Five hoses and cables hang in a loop to the foot of a truck's moving mast. They arrive from behind, 400 mm above a steel tie. Four must turn down to run in front of a plane at x = 27; the fifth, a thin cable, leaves to the side at the top. Three of the four, all but the thickest, then turn off toward y = 180, 200 to 245 above the tie. Side by side they fill y = −61 to 78. The thickest, 19 mm across, may not bend tighter than 90 inside. An oil manifold on the tie fills x = −30 to 30, y = −110 to −10 and is 50 high; the thick hose, at y = −10, turns back through the plane to the manifold's top, up to 265 above the tie. The lines may tug with 100 N at the top. Yearly need: 150.

The lines need a smooth, wide shoulder to lie on. A single strip of S355, 5 thick, is laser-cut and rolled over at the top, then welded upright on the tie.

The lines lie on the outside of the curve. An inside radius of 90 makes that 95, which satisfies the thick hose. A flat of 20 behind the curve leads the lines on.

The strip is 170 wide for lines that take up 139. Its plane runs through the manifold, so on that side it is cut away up to 280 above the tie. The same gap lets the thick hose turn back.

That leaves a leg 95 wide. A tug of 100 N at 400 up gives 40,000 / (95 × 5² / 6) = 101 MPa at the weld, well under the steel's 355.

Left as the laser cuts them, the edges would chafe the lines: all five come in over the rear edge, the thin cable leaves over the side edge, the thick hose turns back under the gap's upper edge, and the other three turn off over the leg's side edge at y = 105. So on the outside of the curve every edge but the foot's is rounded to a radius of 2, before the strip is rolled. That takes 1% off the leg's section, and brings the stress at the weld to 102 MPa.

The model, in FreeCAD:

```python
"""Hose guide. The origin lies at x = 27, y = 20 from the brief's datum, and 200 under the tie's top."""

import math
import FreeCAD as App
import Part
from FreeCAD import Vector

GUIDE_TOP = 600
GUIDE_R = 90
GUIDE_T = 5
GUIDE_W = 170
EDGE_R = 2  # where the lines lie on an edge or turn off over it
TIE_T = 35
FOOT_TIE_Z = 165

foot = FOOT_TIE_Z + TIE_T
end = -GUIDE_R - 25
outer_r = GUIDE_R + GUIDE_T
bend = Vector(-outer_r, -GUIDE_W / 2, GUIDE_TOP - outer_r)  # centre of the bend


def on_bend(r, angle):
    """A point of the bend's section, at an angle up from +x."""
    a = math.radians(angle)
    return bend + Vector(r * math.cos(a), 0, r * math.sin(a))


# The bent sheet's section, drawn at its low y side
a = Vector(0, -GUIDE_W / 2, foot)
b = Vector(end, -GUIDE_W / 2, GUIDE_TOP)
c = Vector(end, -GUIDE_W / 2, GUIDE_TOP - GUIDE_T)
d = Vector(-GUIDE_T, -GUIDE_W / 2, foot)
section = Part.Wire([
    Part.LineSegment(a, on_bend(outer_r, 0)).toShape(),
    Part.Arc(on_bend(outer_r, 0), on_bend(outer_r, 45), on_bend(outer_r, 90)).toShape(),
    Part.LineSegment(on_bend(outer_r, 90), b).toShape(),
    Part.LineSegment(b, c).toShape(),
    Part.LineSegment(c, on_bend(GUIDE_R, 90)).toShape(),
    Part.Arc(on_bend(GUIDE_R, 90), on_bend(GUIDE_R, 45), on_bend(GUIDE_R, 0)).toShape(),
    Part.LineSegment(on_bend(GUIDE_R, 0), d).toShape(),
    Part.LineSegment(d, a).toShape(),
])
guide = Part.Face(section).extrude(Vector(0, GUIDE_W, 0))

# room for the manifold and its hose
room = Part.makeBox(GUIDE_T, GUIDE_W - 10, GUIDE_TOP - GUIDE_R - 30, Vector(-GUIDE_T, -GUIDE_W, 0))
room = room.makeFillet(15, [e for e in room.Edges if abs(e.Length - GUIDE_T) < 1e-6])
guide = guide.cut(room)


def is_outside(e):
    """Whether an edge bounds the outside of the bent sheet, above the foot."""
    if isinstance(e.Curve, Part.Circle) and abs(e.Curve.Radius - outer_r) < 1e-3:
        return True
    p = e.CenterOfMass
    if abs(p.x) < 1e-3:
        return foot + 1 < p.z < bend.z - 1
    return abs(p.z - GUIDE_TOP) < 1e-3 and p.x < bend.x - 1


# the lines lie on the outside faces; the foot's edge stays square for its weld
guide = guide.makeFillet(EDGE_R, [e for e in guide.Edges if is_outside(e)])

result = guide
Part.show(result)
```
